**Job:** hold 8 mm cutter shanks in a milling spindle by friction, at up to 25,000 rpm and 0.4 N m, and let go when the nut is loosened.

Distances are from the spindle's front end.

- **Spindle:** a hardened taper of 8 degrees a side, 12.4 mm wide at the front end, narrows to 10.2 mm. A 10.2 mm hole follows, to 21 mm deep.
- **Nut:** M16 x 1, tightened to 12 N m. Its inner cone, 30 degrees a side, widens from 12 mm diameter at 8.7 mm ahead to 13 mm at 7.8 mm ahead. A 15 mm groove, 3 mm long, follows, then a 1.8 mm lip whose 13.9 mm bore lies 0.4 mm off centre.
- The lip must pull the collet out of the taper. With the nut off, the collet must leave it by hand.
- **Side force:** 150 N at the spindle's front end.
- **Surroundings:** wood dust and metal chips.
- **Quantity:** 20,000 a year.

Four fingers close on the shank. Two crossed slits, 0.6 mm wide, run 25 mm back from the tip and leave a 3 mm ring that holds the fingers together. The wall at the tail is only 1 mm, so they bend easily, and the steel has to spring back. I turn the collet from 42CrMo4, slit it, temper it as a spring, and grind bore and cones.

The rear cone matches the spindle's 8 degrees, which turns the nut's push into a much larger squeeze. At a friction of 0.15 such a cone can stick, since arctan 0.15 is 8.5 degrees. So it needs something to be pulled by: the 14 mm head stands 0.6 mm above a 12.8 mm neck, and the nut's lip hooks behind it. The slits let the head spring through the 13.9 mm bore.

The 10 mm tail has 0.1 mm of play all round and ends 2 mm short of the hole's floor, so only the cone seats. The bore is 8 mm over the full 28 mm length.

The model, in CadQuery:

```python
"""Collet. x runs from the tip back into the spindle; x = 0 is the end of the tail, and the spindle's front end is at x = -19."""

import cadquery as cq
from math import radians, tan

TIP, SHANK = -28, 8
NUT_D = 22
COLLET_NOSE, SLIT_W = 11.6, 0.6
COLLET_D, COLLET_NECK, COLLET_TAIL, COLLET_END, SLIT_END, NOSE_ANGLE, CONE_ANGLE = 14, 12.8, 10, 0, -3, 30, 8
MOUTH = -19
MOUTH_D = 12.4


def turned(*points):
    """The solid of revolution about X with this outline of (x, radius)."""
    return cq.Workplane("XY").polyline(points).close().revolve(360, (0, 0, 0), (1, 0, 0))


def across(x):
    """Sketch plane square to the spindle, in (y, z)."""
    return cq.Workplane("YZ", origin=(x, 0, 0))


def on_nose(d):
    return TIP + (d - COLLET_NOSE) / 2 / tan(radians(NOSE_ANGLE)), d / 2


def on_cone(d):
    return MOUTH + (MOUTH_D - d) / 2 / tan(radians(CONE_ANGLE)), d / 2


def collet_head():
    x, r = on_cone(COLLET_D)
    return [on_nose(COLLET_NOSE), on_nose(COLLET_D), (x - 0.25, r), (x, r - 0.1)]


head = collet_head()
collet = turned((TIP, SHANK / 2), *head, (head[-1][0], COLLET_NECK / 2), on_cone(COLLET_NECK),
                on_cone(COLLET_TAIL), (COLLET_END, COLLET_TAIL / 2), (COLLET_END, SHANK / 2))
collet = (
    collet
    .cut(across(TIP).rect(NUT_D, SLIT_W).extrude(SLIT_END - TIP))
    .cut(across(TIP).rect(SLIT_W, NUT_D).extrude(SLIT_END - TIP))
)

result = collet
```
